Between a drone's lift motor and its rotor sits an adapter that must centre the rotor and turn it at up to 6,800 rpm, with 2.6 N m of torque and 93 N of thrust. The motor's top face has four M3 threads, 5 mm deep, on a 31 mm circle, and its 10 mm shaft stands 2.5 mm proud; the rotor's hub is 30 mm across and 8 mm thick, with a 6 mm bore and two M3 holes 15 mm apart, and is clamped under a 2 mm plate with M3 × 16 screws. It works in rain and dust from -20 to 45 °C, and four per aircraft make 160 a year.

At 6,800 rpm the rotor must run true, so the adapter is turned from 6061 bar, with the bore and the stud held to one axis. Anodising protects it in the wet.

- **Below:** a recess of 10.04 mm, 3 mm deep, centres on the motor's shaft and clears its end. The 38 mm flange is 4 mm thick, so an M3 × 8 screw enters the motor by 4 mm and does not bottom.
- **Stem:** at 22 mm across, it leaves 1.7 mm beside the screw heads. The rotor's hub reaches out over those heads, which end 7 mm up, so its seat at 18 mm stands well clear of them.
- **Above:** a 5.96 mm stud centres the hub and its plate. Two M3 threads, 9 mm deep, take 6 mm of screw. They carry the torque with 2.6/0.015 = 173 N each, about 35 MPa in an M3 screw.

The model, in CadQuery:

```python
"""Rotor adapter."""

import math
import cadquery as cq

CLEAR = {2: 2.4, 3: 3.4, 4: 4.5, 5: 5.5, 6: 6.6}  # clearance holes
BELL_PCD = 31
MOTOR_SHAFT = 10
ADAPTER_D, ADAPTER_T, STEM_D, STEM_H, STUD_D, STUD_H = 38, 4, 22, 18, 6, 46
HUB_PITCH = 15
SIDES = (-1, 1)  # left, right


def cos(a):
    return math.cos(math.radians(a))


def grid(a, b, x=0, y=0):
    """The corners of an a by b pattern about x, y."""
    return [(x + i * a / 2, y + j * b / 2) for i in SIDES for j in SIDES]


def circle_of(d):
    """Four places on a bolt circle, on the diagonals."""
    return grid(d * cos(45), d * cos(45))


BELL_SCREWS = circle_of(BELL_PCD)
HUB_SCREWS = [(0, k * HUB_PITCH / 2) for k in SIDES]
HUB_THREAD, ADAPTER_RECESS, ADAPTER_LEAD_IN = 9, 3, 0.4
ADAPTER_BORE, ADAPTER_STUD = MOTOR_SHAFT + 0.04, STUD_D - 0.04

bore, stud = ADAPTER_BORE / 2, ADAPTER_STUD / 2
adapter = (
    cq.Workplane("XZ")
    .polyline([
        (0, ADAPTER_RECESS), (bore, ADAPTER_RECESS), (bore, ADAPTER_LEAD_IN), (bore + ADAPTER_LEAD_IN, 0),
        (ADAPTER_D / 2, 0), (ADAPTER_D / 2, ADAPTER_T), (STEM_D / 2, ADAPTER_T), (STEM_D / 2, STEM_H),
        (stud, STEM_H), (stud, STUD_H - 1), (stud - 1, STUD_H), (0, STUD_H),
    ])
    .close()
    .revolve(360, (0, 0), (0, 1))
    .copyWorkplane(cq.Workplane("XY", origin=(0, 0, ADAPTER_T)))
    .pushPoints(BELL_SCREWS)
    .hole(CLEAR[3])
    .copyWorkplane(cq.Workplane("XY", origin=(0, 0, STEM_H)))
    .pushPoints(HUB_SCREWS)
    .cboreHole(2.5, 3, HUB_THREAD, HUB_THREAD + 2)
)

result = adapter
```
